Reduction wheel on the lead screw of a battery-driven pipette. Axial sizes run from the outer face of the screw's upper bearing toward the screw's free end.

- Bearing: inner ring 4 mm bore, 5.6 mm outside. The wheel turns with this ring and must not touch the fixed outer one.
- Screw: knurled seat, 3.5 mm diameter, up to 4.8 mm; relief to 6.2 mm; then an M3 thread to 12 mm.
- A 7 mm washer and an M3 lock nut, 4.5 mm high together, clamp the wheel on the ring. The wheel must be held while the nut is tightened.
- Pinion: nylon, 12 teeth, module 0.4, 20°, profile shift +0.3, tip diameter 5.84 mm, from 0.8 to 5.2 mm, at 14.45 mm centre distance. It must not creep off its shaft toward the free end.
- Ratio 5:1.
- Loads: 19 N mm of torque, and 45 N from nut to bearing.
- Room: 29 mm diameter.
- 8,000 a year, used at 15 to 40 °C.

This wheel does three jobs: it turns the screw, passes the filling pull from the lock nut to the bearing, and keeps the pinion on its shaft. I chose injection-moulded acetal, which slides well against the nylon pinion, with the gate on the web and not on a tooth.

- **Teeth:** 60 of module 0.4, shifted by -0.3 to match the pinion's +0.3. The tooth force is 19 / 12 = 1.6 N.
- **Hub:** 6.6 mm long, so it ends 0.4 mm past the start of the M3 thread and the nut can clamp it. It tapers to 5.6 mm and so stays on the inner ring. There 45 N / 10.5 mm² gives 4.3 N/mm², plus the nut's clamping.
- **Bore:** 3.44 mm, for the 3.5 mm knurl to bite, with a 0.4 mm chamfer to start it.
- **Lip:** 26.6 mm across and 0.9 mm thick, it passes 0.5 mm in front of the pinion.
- **Web and rim:** both about 1.6 mm, so they cool evenly.
- **Two 2.5 mm holes:** for a pin spanner while the nut is tightened.

The model, in CadQuery:

```python
"""Gear wheel. Z runs from the washer's face, 6.6 mm from the bearing, toward the bearing: against the brief's axial sizes.
GEAR_X, PINION_X and BLOCK_X are places along the pipette and rise the same way as Z."""

import math
import cadquery as cq

SIDES = (1, -1)
MODULE = 0.4
WHEEL_TEETH = 60
SHIFT = 0.3
BACKLASH = 0.04
GEAR_X = 28.4
GEAR_W = 5.6
WHEEL_SEAT = 3.5
PINION_X = 29.8
BLOCK_X = 36
BEARING_LIP = 1


def gear_outline(teeth, shift):
    """Involute teeth of 20 degrees, the first on +X."""
    pitch, pressure = MODULE * teeth / 2, math.radians(20)
    base, root, tip = pitch * math.cos(pressure), pitch + MODULE * (shift - 1.25), pitch + MODULE * (shift + 1)
    half = (MODULE * (math.pi / 2 + 2 * shift * math.tan(pressure)) - BACKLASH) / (2 * pitch) + math.tan(pressure) - pressure

    def point(r, side, k):
        roll = math.acos(min(base / r, 1))
        angle = side * (half - math.tan(roll) + roll) + 2 * math.pi * k / teeth
        return r * math.cos(angle), r * math.sin(angle)

    middle = (root + tip) / 2
    outline = cq.Workplane("XY").moveTo(*point(root, -1, 0))
    for k in range(teeth):
        if k > 0:
            outline = outline.lineTo(*point(root, -1, k))
        outline = (
            outline.threePointArc(point(middle, -1, k), point(tip, -1, k))
            .lineTo(*point(tip, 1, k))
            .threePointArc(point(middle, 1, k), point(root, 1, k))
        )
    return outline.close()


# keeps the pinion on its shaft
flange = cq.Workplane("XY").circle(MODULE * WHEEL_TEETH / 2 + 1.3).extrude(PINION_X - GEAR_X - 0.5)
recess = cq.Workplane("XY", origin=(0, 0, 1.6)).circle(MODULE * WHEEL_TEETH / 2 - 2.2).extrude(GEAR_W)
hub = cq.Workplane(obj=cq.Solid.makeCone(3, 2.8, BLOCK_X - BEARING_LIP - GEAR_X))

wheel = (
    gear_outline(WHEEL_TEETH, -SHIFT)
    .extrude(GEAR_W)
    .union(flange)
    .cut(recess)
    .union(hub)
    .faces("<Z")
    .workplane(origin=(0, 0, 0))
    .hole(WHEEL_SEAT - 0.06)
    .pushPoints([(0, s * 6.5) for s in SIDES])  # for a pin spanner, while the lock nut is tightened
    .hole(2.5)
    .faces(">Z")
    .edges(cq.selectors.RadiusNthSelector(0))
    .chamfer(0.4)
)

result = wheel
```
